Lint and fingers must be kept out of a moving beam that carries a rail, a belt and a carriage in an embroidery machine. The beam is 816 mm long and open at its front and top. Measure from its lower front edge, at mid-length.

- On top, 58 mm up, a ledge sunk by 1.2 mm runs from 39 to 48 mm back. It has tapped M3 holes 43.5 mm back, at 120 and 380 mm either side.
- Two brackets stand on the beam's top from 45 mm back, between 160 and 205 mm either side, so nothing may rise above 58 mm there.
- The carriage's plate comes out through the front, 21 to 24 mm up, along the whole travel. Below it the beam has a front lip, 3 mm thick, that ends 11 mm up.
- The end caps lie against the beam's ends, 816 mm apart, and have their upper front corner cut off at 45° by about 12 mm.
- The beam accelerates at up to 47 m/s², so every gram counts.
- Yearly need: 200.

There is no load but its own inertia, so weight decides. Aluminium sheet of 1.2 mm gives about 190 g, where steel of the same thickness would weigh nearly three times as much. Bare, it also fills the 1.2 mm ledge, but powder coat of about 0.07 mm a side makes it 1.34 mm thick. A rear edge 47.5 mm back all along would reach 2.5 mm under the brackets and stand 0.14 mm too high there, so they would clamp it. That edge is therefore cut back to 44 mm between 158 and 207 mm either side, which keeps it about 1 mm in front of them.

The sheet is laser-cut, bent twice by 45° and powder coated. The sloping face follows the end caps' cut corners, and the two bends stiffen the long strip. Its front skirt ends 26 mm up, which leaves 2 mm over the carriage's plate.

Alone, this doesn't keep fingers out: between the beam's lip and the skirt a slot of 15 mm stays open wherever the carriage isn't, and a finger in it can be caught by the carriage. The cover can't reach below the plate, so the beam's designer is asked to raise its lip from 11 to 19 mm before either is made. There the lip still clears the plate by 2 mm and the slides on the rail by 1 mm. That adds about 53 g to the beam and leaves a slot of 7 mm. By ISO 13857 a finger still reaches up to 20 mm into such a slot: too short for the belt, 66 mm back, but far enough for the carriage to strike it. The plate needs the slot, so fingers aren't fully kept out. A warning label, stuck on the skirt after coating, tells the operator to keep them away while the machine runs; whether that is enough is for the lead engineer to decide. Some lint will still drift in.

Four 3.4 mm holes meet the ledge's threads, all clear of the brackets. With the screws out and the rear edge cut back as above, the cover comes off forward, so the beam needn't come down for cleaning. At 816 mm it would be as long as the space between the end caps, and its coat would make it 0.14 mm too long. It is therefore 815 mm long, which leaves about 0.4 mm at each end.

CAD program (FreeCAD, mm):

```python
"""Beam cover."""

import FreeCAD as App
import Part
from FreeCAD import Vector
from math import pi, tan

CLEAR = {2.5: 2.9, 3: 3.4, 4: 4.5, 5: 5.5, 6: 6.6, 8: 9}
BEAM_L = 816
BEAM_Y = (270, 360)
BEAM_Z = (772, 830)
COVER_SCREW_XS = (-380, -120, 120, 380)
COVER_SCREW_Y = 313.5
END_PLAY = 0.5  # to each end cap, before coating
NOTCH_X, NOTCH_Y = (158, 207), 44  # the rear edge stops short of the brackets on the beam


def round_bends(shape, corners, r):
    """Rounds the edges along x that pass through the corners (y, z)."""
    edges = [
        e for e in shape.Edges
        if e.BoundBox.XLength > 1
        and any(abs(e.CenterOfMass.y - y) < 0.01 and abs(e.CenterOfMass.z - z) < 0.01 for y, z in corners)
    ]
    return shape.makeFillet(r, edges)


high = BEAM_Z[1] - BEAM_Z[0]
t, r = 1.2, 2  # sheet thickness and inside bend radius
shift = t * tan(pi / 8)  # from an outer corner to the inner one, at a 45 degree bend
outer = [(12, high), (0, high - 12)]
inner = [(t, high - 12 - shift), (12 + shift, high - t)]

# the skirt takes the warning label
half = BEAM_L / 2 - END_PLAY
section = [(47.5, high)] + outer + [(0, 26), (t, 26)] + inner + [(47.5, high - t)]
points = [Vector(-half, y, z) for y, z in section]
cover = Part.Face(Part.makePolygon(points + points[:1])).extrude(Vector(2 * half, 0, 0))
cover = round_bends(cover, outer, r + t)
cover = round_bends(cover, inner, r)

cuts = []
for x in (NOTCH_X[0], -NOTCH_X[1]):
    cuts.append(Part.makeBox(NOTCH_X[1] - NOTCH_X[0], 48 - NOTCH_Y, 3, Vector(x, NOTCH_Y, high - 2)))
for x in COVER_SCREW_XS:
    cuts.append(Part.makeCylinder(CLEAR[3] / 2, 3, Vector(x, COVER_SCREW_Y - BEAM_Y[0], high - 2)))

result = cover.cut(cuts)
Part.show(result)
```
